Rear half of a robot's torso cover; 60 a year, in spray and smoke. Heights from the floor, x from the middle, y to the rear.

- Meets the chest shell at y = 0; half widths 118 at 1,074, 136 at 1,250, 146 at 1,378, 90 at 1,434.
- Frame: M3 threads at x ±77, y 60, heights 1,198 and 1,278. Its back plate ends at y 148; eight screw heads on it, at x ±73 and heights 1,165 to 1,375, reach y 152.
- Breathing set: its plate starts at y 161, on 14 mm posts at (±52, 1,185) and (±62, 1,352).
- Shoulder drives: 70 mm across, at y 0, height 1,356.
- Switch, stop button, charge socket: 22 mm bodies at x -100, heights 1,360, 1,310, 1,262.
- Lifting eyes: 20 mm collars at (±61, 62), on top.
- Neck collar: a groove 97.4 mm across.
- Cooling air: both sides, round y 96, height 1,244, through 52 x 72 x 4 mm mats.

With this many openings in different directions, a mould would need slides on every side. At 60 a year I print the shell in PA12, in one piece, and paint it.

The wall is 2.5 mm. Its back lies at y = 155, with 4.5 mm to the frame's plate inside and 6 to the breathing set outside. The plate's screw heads come within 0.5 mm of the wall, so a print that warps inward by more than that touches them. The set's posts pass through 15 mm holes, so its weight never rests on the plastic. The shoulder openings are 73 mm, 1.5 clear of the drives.

The frame's threads lie some 60 mm inside the skin. Printed columns reach down to them, each with a deep well for the screw. Each side has seven louvres, 3.5 mm high, that fall outward at 30 degrees and shed spray, with a frame behind for the mat. The three controls sit on flat bosses, 4 mm thick, so their nuts clamp squarely on the curved back.

Unsealed, the shell would let spray run in and reach the electronics: 2 mm is open round each lifting eye, on top, 1.5 round the shoulder drives, 0.5 round the set's posts, 0.4 at the chest shell and 0.3 in the neck collar's groove. So once the shell and the eyes are on, and before the set's straps cover the seam, I fill these gaps with neutral-cure silicone, which is cut again for service. At the shoulders it is smoothed flush with the shell, as the arms turn close outside; each arm is swung aside to reach all round its drive. The neck collar's foot hides its groove, so there the bead runs round the foot. For the posts, a bead goes round each hole just before the breathing set is mounted, as its plate then hides them.

The model, in CadQuery:

```python
"""Back shell."""

import math
import cadquery as cq

SHOULDER_Z = 1356
WAIST_Z, NECK_Z = 1072, 1520  # pitch axes
SHOULDER_X = 202
WALL = 2.5
SEAM = 0.2
COVER_SEAT = 2.5
COVER_PAD = 11
CLEAR = {3: 3.4}  # ISO 273, medium

ARM_OD, ARM_LENGTH = 70, 72
CALF_LENGTH, WRIST_LENGTH = 72, 55
SHOULDER_LINK_END = -(46 + 7)  # reach and thickness of each link's foot, below its axis
NECK_BRACKET_END = -(60 + 6)
SPINE_BRACKET_END = -(58 + 8)

SIDE_X = SHOULDER_X + SHOULDER_LINK_END - ARM_LENGTH
BACK_Y, BACK_T = -SPINE_BRACKET_END + CALF_LENGTH, 10
FRAME_TOP = NECK_Z + NECK_BRACKET_END - WRIST_LENGTH
LIFT_AT, LIFT_POST, EYE_BOLT = (61, 62), 30, (36, 20, 13)  # lifting eyes behind the neck, DIN 580 M8: ring, its hole and the collar, thread
VENT_AT, VENT_SIZE, VENT_PITCH, VENT_SLOPE, FILTER_SIZE = (124, 96, 1244), (44, 3.5), 9, 30, (4, 52, 72)  # louvres that fall outward, with a mat behind them
PANEL_X = -100
PANEL_Y = 156
PANEL_Z = {"Main switch": 1360, "Stop button": 1310, "Charge socket": 1262}
PACK_BOLTS = ((-52, 1185), (52, 1185), (-62, 1352), (62, 1352))
SHROUD = ((58.5, 0), (53, 15), (49, 38), (47, 65))  # radius, height
TORSO_ROWS = ((1074, 118, -102, 154, (48, 28), 34), (1118, 125, -105, 155, (62, 28), 34), (1250, 136, -110, 155, (80, 30), 34), (1330, 145, -109, 155, (88, 32), 36),
              (1378, 146, -98, 155, (84, 30), 38), (1403, 141, -85, 153, (70, 28), 40), (1422, 122, -71, 134, 48, 46), (1434, 90, -63, 102, 46, 46))
FAR = 500


def block(xs, ys, zs):
    centre = tuple(sum(span) / 2 for span in (xs, ys, zs))
    return cq.Workplane(origin=centre).box(*[abs(b - a) for a, b in (xs, ys, zs)])


def section(full, z, x0, x1, y0, y1, fx, fy, bx, by):
    """A rounded oblong at height z; full is 0.55 for corners that are quarter ellipses, more for fuller ones."""
    flat = min(3, (x1 - x0) / 12)  # the least that is left between two corners
    fx, bx = (max(min(r, (x1 - x0 - flat) / 2), 0.4) for r in (fx, bx))
    fy, by = (max(r * min(1, (y1 - y0 - flat) / (fy + by)), 0.4) for r in (fy, by))
    corners = [((x1 - fx, y0), (x1, y0), (x1, y0 + fy)), ((x1, y1 - by), (x1, y1), (x1 - bx, y1)), ((x0 + bx, y1), (x0, y1), (x0, y1 - by)), ((x0, y0 + fy), (x0, y0), (x0 + fx, y0))]
    corners = [[cq.Vector(*p, z) for p in corner] for corner in corners]
    edges = []
    for (a, c, b), following in zip(corners, [*corners[1:], corners[0]]):
        edges.append(cq.Edge.makeBezier([a, a + (c - a) * full, b + (c - b) * full, b]))
        edges.append(cq.Edge.makeLine(b, following[0]))
    return cq.Wire.assembleEdges(edges)


def faired(rows, count=200):
    """Many rows at even steps, on curves that pass through the given ones and never overshoot them."""
    pair = lambda v: v if isinstance(v, tuple) else (v, v)
    rows = [(z, -x, x, y0, y1, *pair(f), *pair(b)) for z, x, y0, y1, f, b in rows]
    steps = [math.hypot(b[0] - a[0], max(abs(v - u) for u, v in zip(a[1:5], b[1:5]))) for a, b in zip(rows, rows[1:])]
    rates = [[(v - u) / h for u, v in zip(a, b)] for a, b, h in zip(rows, rows[1:], steps)]
    slopes = [rates[0], *([2 * p * q / (p + q) if p * q > 0 else 0 for p, q in zip(a, b)] for a, b in zip(rates, rates[1:])), rates[-1]]
    out = []
    for i in range(count + 1):
        s, k = i * sum(steps) / count, 0
        while k < len(steps) - 1 and s > steps[k]:
            s, k = s - steps[k], k + 1
        t, h = s / steps[k], steps[k]
        out.append([(1 + 2 * t) * (1 - t) ** 2 * a + t * (1 - t) ** 2 * h * p + t * t * (3 - 2 * t) * b + t * t * (t - 1) * h * q for a, b, p, q in zip(rows[k], rows[k + 1], slopes[k], slopes[k + 1])])
    return out


def body(rows, wall=0.0, shut=(False, False), full=0.5523):
    """A smooth solid through rows. With a wall: the room inside it, which runs past an end that is not shut."""
    fine, moved = faired(rows), []
    for a, row, b in zip([fine[0], *fine], fine, [*fine[1:], fine[-1]]):
        inward = [wall * math.hypot(1, (b[i] - a[i]) / (b[0] - a[0])) for i in range(1, 5)]
        moved.append([row[0], *[v + w * sign for v, w, sign in zip(row[1:5], inward, (1, -1, 1, -1))], *[r - wall for r in row[5:9]]])
    moved = [r for r in moved if rows[0][0] + wall * shut[0] - 1e-6 <= r[0] <= rows[-1][0] - wall * shut[1] + 1e-6]
    count = 2 * len(rows) + 2
    picked = [moved[round(k * (len(moved) - 1) / count)] for k in range(count + 1)]
    for k, way in ((0, -1), (-1, 1)):
        if wall > 0 and not shut[k]:
            picked[k] = [picked[k][0] + way * 0.3, *picked[k][1:]]
    return cq.Workplane(obj=cq.Solid.makeLoft([section(full, *r) for r in picked]))


BACK_OUT = BACK_Y + BACK_T
TORSO_SCREWS = [(60, z) for z in (1198, 1278)]  # y, z on both sides
TORSO_TOP = TORSO_ROWS[-1][0]
FILTER_Y, FILTER_Z = ((at - size / 2, at + size / 2) for at, size in zip(VENT_AT[1:], FILTER_SIZE[1:]))


def screw_pins(d, low, high):
    """A cylinder on the axis of each cover screw, measured outward from the frame's sides."""
    right = cq.Workplane("YZ", origin=(SIDE_X + low, 0, 0)).pushPoints(TORSO_SCREWS).circle(d / 2).extrude(high - low)
    return right.mirror("YZ", (0, 0, 0), union=True)


# the wall, with a pad and a sunk hole for each cover screw
room = body(TORSO_ROWS, WALL, (False, True)).cut(screw_pins(COVER_PAD, 1.2, 90))
shell = (
    body(TORSO_ROWS)
    .cut(room)
    .union(screw_pins(7, 0, 1.5))
    .cut(screw_pins(CLEAR[3], -1, 3))
    .cut(screw_pins(6.6, COVER_SEAT, 95))
)

# openings for the shoulders and the neck
shell = shell.cut(cq.Workplane("YZ", origin=(0, 0, SHOULDER_Z)).circle((ARM_OD + 3) / 2).extrude(FAR, both=True))
shell = shell.cut(cq.Workplane(origin=(0, 0, FRAME_TOP)).circle(SHROUD[-2][0]).extrude(TORSO_TOP + 1 - FRAME_TOP))

# frames round the vents' filters
frames = (
    body(TORSO_ROWS, 1)
    .intersect(block((-FAR, FAR), FILTER_Y, FILTER_Z))
    .cut(block((-VENT_AT[0], VENT_AT[0]), (0, FAR), (0, 4 * FAR)))
)

part = shell.intersect(block((-FAR, FAR), (SEAM, FAR), (0, 4 * FAR)))  # silicone closes its seam, and the gaps round all that passes through it, at assembly
part = part.union(frames)

# switches and socket
panel = [(PANEL_X, z) for z in PANEL_Z.values()]
part = (
    part.union(cq.Workplane("XZ", origin=(0, PANEL_Y, 0)).pushPoints(panel).circle(34 / 2).extrude(4))
    .cut(cq.Workplane("XZ", origin=(0, PANEL_Y + 1, 0)).pushPoints(panel).circle(22.4 / 2).extrude(11))
    .cut(cq.Workplane("XZ", origin=(0, PANEL_Y - 4, 0)).pushPoints(panel).circle(32 / 2).extrude(8))
)

# battery pack's bolts
part = part.cut(cq.Workplane("XZ", origin=(0, BACK_OUT, 0)).pushPoints(PACK_BOLTS).circle(15 / 2).extrude(-20))

# louvres
for s in (1, -1):
    slot = cq.Workplane().box(44, *VENT_SIZE).rotate((0, 0, 0), (0, 1, 0), s * VENT_SLOPE)
    for k in range(-3, 4):
        part = part.cut(slot.translate((s * VENT_AT[0], VENT_AT[1], VENT_AT[2] + VENT_PITCH * k)))

# lifting eyes
part = part.cut(
    cq.Workplane(origin=(0, 0, FRAME_TOP + LIFT_POST))
    .pushPoints([(s * LIFT_AT[0], LIFT_AT[1]) for s in (1, -1)])
    .circle((EYE_BOLT[1] + 4) / 2)
    .extrude(10)
)

part = part.cut(block((-40, 40), (BACK_Y - 20, FAR), (0, WAIST_Z + 6)))

result = part
```
